Light cover for the left corner of a robot's end panel, seen from outside; 4,000 a year.

- Datum: a line from the robot's axis at 45° to the end's middle; u is across it, positive toward the flank; heights from the floor.
- Its window in the panel is a C. The closed side runs from u 14 to 86 and z 81 to 214. Two arms, 23 high, reach to u −138, where the upper one has climbed to z 224.
- The panel is 3.5 thick, with an outer radius of 533 at z 30. It leans in 2.6° and bevels inward above about z 205. Past about u 42 it turns through a corner of radius 36 into the flat flank, which is 415.5 from the robot's middle plane at z 30.
- An LED board stands 484 from the axis, square to the line. Its three screw holes are at u 58, z 152 and at u −120, z 93 and 211. The lens carries it.
- The LEDs should not show as dots.
- Passing carts knock this corner.

Knocks and light together point to polycarbonate, in an opal grade that blurs the LEDs. The shape is a shallow tray with posts, which suits injection moulding.

- The front follows the panel's curve and stands 0.5 mm proud of it. Front and sides are about 2.5 thick, so the light passes through an even wall. Only the posts break it: they are solid and about 6 mm thick near the front, or 7.5 across the radius at their roots, and each will leave a sink and a dim spot there.
- The C has 0.7° of draft and narrows outward. At the panel's face it leaves a gap to its window of about 0.4 mm at u 86 and 0.8 mm near the line.
- A flange 4 mm wide lies behind the panel with 0.15 mm left for adhesive. A blow from outside pulls on that bond, so the flange goes all the way round.
- Three 5.6 mm posts run back to the board's plane, with 2.3 mm holes for 2.9 mm tapping screws. The board needs no bracket of its own.
- Knocked polycarbonate cracks from sharp corners, so the tray's inside corners are rounded to 1.5, the flange's root to 0.8 and the posts' roots to 0.6. A larger radius on the posts would deepen their sinks.

The part in CadQuery (millimetres):

```python
"""Plain side lens: the mirror image of the lens at the panel's other corner, where the buttons are.

The origin lies on the floor on the robot's axis. The end's middle is toward -y, and this corner toward -x and -y.
"""

import math
import cadquery as cq

WALL = 3.5
COVER_Z0, COVER_R, COVER_X, COVER_DRAFT, CORNER_R = 30, 533, 415.5, 2.6, 36
CREASE_Z = (218, 200, 240)  # foot of the bevel: middle of an end, corner, middle of a flank
SHOULDER_Z = (244, 222, 257)  # top of the bevel, likewise
SHOULDER_R, SHOULDER_X = 508, 400
CROWN_R = 388
CROWN_Z = 271
BLEND = 4
BOND = 0.15
LENS_ANGLE, LENS_PROUD, LENS_WALL, LENS_FLANGE = 45, 0.5, 2.5, 4
MOULD_R = 1.5
REBATE_R = 0.8
POST_ROOT_R = 0.6  # knocked polycarbonate cracks from sharp corners; more would deepen the sinks
LENS_TIP, LENS_THROAT, LENS_BACK = -138, 14, 86  # across the corner's diagonal
LENS_Z0, LENS_Z1, LENS_ARM, LENS_RISE = 81, 214, 23, 10
LIGHT_V, LIGHT_Z, LIGHT_POSTS = 484, 152, [(58, 0), (-120, 59), (-120, -59)]


def sin(a):
    return math.sin(math.radians(a))


def cos(a):
    return math.cos(math.radians(a))


def tan(a):
    return math.tan(math.radians(a))


def prisms(points, size, height, taper, plane):
    """Raises a circle (a diameter) at each point of the plane, narrowing by the taper."""
    cone = cq.Solid.makeCone(size / 2, size / 2 - height * tan(taper), height)
    places = [cq.Location(plane) * cq.Location(cq.Vector(u, v, 0)) for u, v in points]
    return cq.Workplane(obj=cq.Compound.makeCompound([cone.moved(place) for place in places]))


def girdle(radius, half_width, heights):
    """Points and tangents of a closed line round the body: an arc at each end, two flanks and four corners. radius and half_width depend on the height."""
    z_end, z_corner, z_flank = heights
    reach = math.degrees(math.asin((half_width(z_corner) - CORNER_R) / (radius(z_corner) - CORNER_R)))
    flank_y = (radius(z_corner) - CORNER_R) * cos(reach)
    steps = [k / 6 for k in range(-6, 7)]
    arch = lambda top, t, power: z_corner + (top - z_corner) * (1 - t * t) ** power
    end = cq.Edge.makeSpline([cq.Vector(radius(z) * sin(reach * t), -radius(z) * cos(reach * t), z) for t in steps for z in [arch(z_end, t, 1)]])
    flank = cq.Edge.makeSpline([cq.Vector(half_width(z), flank_y * t, z) for t in steps for z in [arch(z_flank, t, 1.5)]])
    axis = cq.Vector(0, 0, 0), cq.Vector(0, 0, 1)
    long = [end, flank, end.rotate(*axis, 180), flank.rotate(*axis, 180)]
    corners = [
        cq.Edge.makeSpline([a.positionAt(1), b.positionAt(0)], tangents=[a.tangentAt(1), b.tangentAt(0)])
        for a, b in zip(long, long[1:] + long[:1])
    ]
    return [(edge.positionAt(k / 12), edge.tangentAt(k / 12)) for pair in zip(long, corners) for edge in pair for k in range(12)]


def skin(inset=0.0):
    """The body's outer form, or the form that lies inset under it: drafted wall, bevel and roof."""
    lean = lambda size: lambda z: size - (z - COVER_Z0) * tan(COVER_DRAFT)
    foot = girdle(lean(COVER_R), lean(COVER_X), [COVER_Z0 - inset] * 3)
    crease = girdle(lean(COVER_R), lean(COVER_X), CREASE_Z)
    shoulder = girdle(lambda z: SHOULDER_R, lambda z: SHOULDER_X, SHOULDER_Z)
    crown = [
        (cq.Vector(p.x, p.y, 0).normalized() * CROWN_R + cq.Vector(0, 0, CROWN_Z), cq.Vector(-p.y, p.x, 0).normalized())
        for p, _ in shoulder
    ]
    blend = [
        [
            (p + ((a - p).normalized() * (1 - t) ** 2 + (b - p).normalized() * t ** 2) * BLEND, way)
            for (a, _), (p, way), (b, _) in zip(crease, shoulder, crown)
        ]
        for t in (0, 0.5, 1)
    ]
    rows, lines = [foot, crease, *blend, crown], []
    for below, line, above in zip([None, *rows], rows, [*rows[1:], None]):
        points = []
        for k, (p, way) in enumerate(line):
            normals = [way.cross((other[k][0] - p) * sign).normalized() for other, sign in ((below, -1), (above, 1)) if other]
            out = (normals[0] + normals[-1]) if below and above else cq.Vector(way.y, -way.x, 0)
            points.append(p - out * (inset / out.dot(normals[0])))
        lines.append([
            cq.Edge.makeSpline((points + points[:1])[k:k + 13], parameters=[float(i) for i in range(13)])
            for k in range(0, len(points), 12)
        ])
    faces = [cq.Face.makeRuledSurface(a, b) for low, high in zip(lines, lines[1:]) for a, b in zip(low, high)]
    caps = [cq.Face.makeFromWires(cq.Wire.assembleEdges(line)) for line in (lines[0], lines[-1])]
    return cq.Workplane(obj=cq.Solid.makeSolid(cq.Shell.makeShell(faces + caps)).fix())


def radial(angle, radius, z=0):
    """A plane that looks outward at that angle from the front, with y up."""
    return cq.Plane(
        origin=(radius * sin(angle), -radius * cos(angle), z),
        xDir=(cos(angle), sin(angle), 0),
        normal=(sin(angle), -cos(angle), 0),
    )


def lens_outline(grow=0.0):
    """The C of a corner light, seen along the corner's diagonal."""
    low, high = LENS_Z0 + LENS_ARM, LENS_Z1 - LENS_ARM
    corners = [(LENS_TIP, LENS_Z0, 6), (LENS_BACK, LENS_Z0, 20), (LENS_BACK, LENS_Z1, 20), (LENS_TIP, LENS_Z1 + LENS_RISE, 12),
               (LENS_TIP, high + LENS_RISE, 6), (LENS_THROAT, high, 8), (LENS_THROAT, low, 8), (LENS_TIP, low, 9)]
    face = cq.Face.makeFromWires(cq.Wire.makePolygon([cq.Vector(u, z, 0) for u, z, _ in corners], close=True))
    for u, z, r in corners:
        corner = min(face.Vertices(), key=lambda v: math.dist((v.X, v.Y), (u, z)))
        face = face.fillet2D(r, [corner])
    if grow:
        face = cq.Face.makeFromWires(face.outerWire().offset2D(grow, "arc")[0])
    return face


def lens_prism(grow, taper=0.0):
    prism = cq.Solid.extrudeLinear(lens_outline(grow), cq.Vector(0, 0, 70), taper)
    return cq.Workplane(obj=prism.moved(cq.Location(radial(LENS_ANGLE, LIGHT_V - 14))))


def among(edge, edges):
    return any(edge.isSame(other) for other in edges)


def round_lens_floor(form, radius):
    """Rounds the creases of the curved floor, and then the edge all round where it meets the C's drafted wall."""
    floor, pull = form.faces("%BSPLINE"), radial(LENS_ANGLE, 0).zDir
    creases = []
    for edge in floor.edges().vals():
        normals = [face.normalAt(edge.positionAt(0.5)) for face in floor.vals() if among(edge, face.Edges())]
        if math.degrees(normals[0].getAngle(normals[-1])) > 10:
            creases.append(edge)
    form = form.newObject(creases).fillet(2 * MOULD_R)
    wall = form.faces().filter(lambda face: 0.001 < abs(face.normalAt().dot(pull)) < 0.02).edges().vals()
    rim = [edge for edge in form.faces("%BSPLINE").edges().vals() if among(edge, wall)]
    return form.newObject(rim).fillet(radius)


def round_post_roots(form, board):
    """Rounds the edge all round where each post meets the curved floor."""
    roots = []
    for edge in form.faces("%BSPLINE").edges().vals():
        at = board.toLocalCoords(edge.positionAt(0.5))
        if min(math.dist((at.x, at.y), post) for post in LIGHT_POSTS) < 4:
            roots.append(edge)
    return form.newObject(roots).fillet(POST_ROOT_R)


def make_button_side_lens():
    """A hollow C that stands in the panel's window, with a flange to bond it by and three posts for its board."""
    board = radial(LENS_ANGLE, LIGHT_V, LIGHT_Z)
    rebate = lens_prism(LENS_FLANGE + 2).cut(lens_prism(-0.1, 0.7)).cut(skin(WALL + BOND))
    rebate = round_lens_floor(rebate, REBATE_R)
    hollow = lens_prism(-LENS_WALL, 0.7).intersect(skin(LENS_WALL - LENS_PROUD))
    hollow = round_lens_floor(hollow, MOULD_R)
    posts = prisms(LIGHT_POSTS, 5.6, 60, -0.6, board).intersect(skin(1))
    lens = (
        lens_prism(LENS_FLANGE)
        .intersect(skin(-LENS_PROUD))
        .cut(skin(WALL + LENS_WALL))
        .cut(rebate)
        .cut(hollow)
        .union(posts)
    )
    lens = round_post_roots(lens, board)
    return lens.cut(prisms(LIGHT_POSTS, 2.3, 10, 0.5, board))


result = make_button_side_lens().mirror("YZ")
```
